- Two of these lie between a drone's flat top plate and its strapped battery, to stop it sliding and to keep it off the screws.
- Battery: 1.15 kg, 60 mm wide, flat underneath. In the hardest climb, at full thrust and without payload, it presses with about 85 N, plus the strap's pull.
- Clear strip on the plate for each pad, measured from the rotor centre: from 23.5 to 46 mm fore or aft, and 28.8 mm to either side, where screw heads begin.
- Those heads stand 1.65 mm above the plate.
- The pad must stay on the plate when the battery is changed.
- Outdoors, -10 to 40 °C, in sun. 6,000 a year.

Grip, weather and height decide this piece. EPDM rubber grips a smooth pack and stands sun and cold. At 3 mm thick it holds the battery 1.35 mm above the screw heads, which leaves room for the strap to squeeze it.

The outline is 51 x 18.5 mm. That fills most of the clear strip, yet stays 3.3 mm from the heads at each end and about 2 mm from the openings fore and aft. Two pads give 1,890 mm² of contact, so 85 N is only 0.045 MPa and the rubber hardly sinks under the battery's weight.

A steel-rule die cuts the pad from self-adhesive strip in one stroke. The adhesive keeps it in place and needs no holes in the plate. The corners have a 0.5 mm radius.

The model, in build123d:

```python
"""Battery pad. The origin is the middle of its adhesive underside, which lies 35 mm fore or aft of the rotor centre; x runs across the drone, z up."""

from build123d import *

PAD = (51, 18.5, 3)

with BuildPart() as pad:
    with BuildSketch():
        RectangleRounded(PAD[0], PAD[1], 0.5)
    extrude(amount=PAD[2])

result = pad.part
```
